I need the tread for a small gallery robot's wheels. It goes on a rigid nylon hub, 43 mm in diameter and 19 mm wide, with a 0.4 mm lead-in on one edge and a 1 mm chamfer on the other. The axle sits 29 mm above the floor, and that height must hold within 0.5 mm. Each wheel normally carries 12 N, or 24 N when the robot rocks onto two. The robot steers by skidding, so the tread is dragged sideways across smooth floors and tile joints at every turn, and it has to pass up to 0.5 N m without slipping on the hub. Indoors only, and no marks on the floor please. Four a year.

The axle height sets the outside at 58 mm as turned; stretched onto the hub it grows by about 0.8 mm, which lifts the axle 0.4 mm. The tread has to grip the floor, survive sideways scrubbing and hold on to the hub by itself. Hard polyurethane suits all three, and it comes as tube, so four pieces are turned with no mould.

The bore is 42 mm on a 43 mm hub. That 2.4 percent stretch grips the hub, and whether it alone holds 0.5 N m is to be tested on the first wheel. The wall is 8 mm thick, so the ring keeps its shape under 24 N. The width matches the hub's 19 mm.

Both outer shoulders have a 3 mm radius, because a square edge would catch on tile joints as the wheel skids. That leaves a flat tread 13 mm wide.

The part in FreeCAD (millimetres):

```python
"""Tyre."""

import FreeCAD as App
import Part
from FreeCAD import Vector

WHEEL_D = 58
WHEEL_W = 19
HUB_D = 43
TYRE_STRETCH = 1
TYRE_EDGE = 3

inner = (HUB_D - TYRE_STRETCH) / 2
tyre = Part.makeCylinder(WHEEL_D / 2, WHEEL_W, Vector(0, 0, 0))
tyre = tyre.cut(Part.makeCylinder(inner, WHEEL_W, Vector(0, 0, 0)))
rims = [e for e in tyre.Edges if isinstance(e.Curve, Part.Circle) and e.Curve.Radius > inner + 1]
tyre = tyre.makeFillet(TYRE_EDGE, rims)

result = tyre
Part.show(result)
```
